Eight of these uprights hold two horizontal 2 mm plates apart around a drone's battery, and the lower plate hangs from them. They stand in two rows 108 mm apart, centre to centre, at 75 mm pitch, over 3.4 mm holes in both plates.

The pack is 101 mm wide and 76 mm high. It slides in lengthwise between the rows, on 2 mm felt strips above and below. The pack weighs 2.4 kg and a loaded box of 3 kg hangs beneath. A hard landing multiplies their weight by about 10.5, some 70 N for each upright. The annual quantity is 200.

The pack's width sets the thickness. With rows 108 mm apart, a 6 mm round post leaves 102 mm between them, so the pack slides with 0.5 mm on each side. The height is 76 mm of pack, 4 mm of felt and 1 mm of room: 81 mm.

Both ends are tapped M3, 8 mm deep in holes drilled to 10 mm, so plain screws through the plates do the fixing. Round the thread 21 mm² of metal remains, and 70 N makes only 3.3 MPa. Steel would add weight for nothing, so I take 6061-T6 bar.

Turning squares both ends, which matters because the plates are held parallel by these lengths alone. A 0.3 mm chamfer takes off the sharp edge. There are no flats or shoulders, and either end can go up.

CAD program (CadQuery, mm):

```python
"""Cage post."""

import cadquery as cq

M3 = 3
LEAD_IN = 0.3
POST_D = 6
POST_THREAD = 8
POST_DRILLED = 10
M3_CORE = 2.5
CAGE_H = 81
length = CAGE_H

result = (
    cq.Workplane("XY")
    .circle(POST_D / 2)
    .extrude(length)
    .faces("<Z or >Z")
    .edges()
    .chamfer(LEAD_IN)
)
for end in (">Z", "<Z"):
    result = (
        result.faces(end)
        .workplane(origin=(0, 0, 0))
        .hole(M3, POST_THREAD)
        .faces(end)
        .workplane(origin=(0, 0, 0))
        .hole(M3_CORE, POST_DRILLED)
    )
```
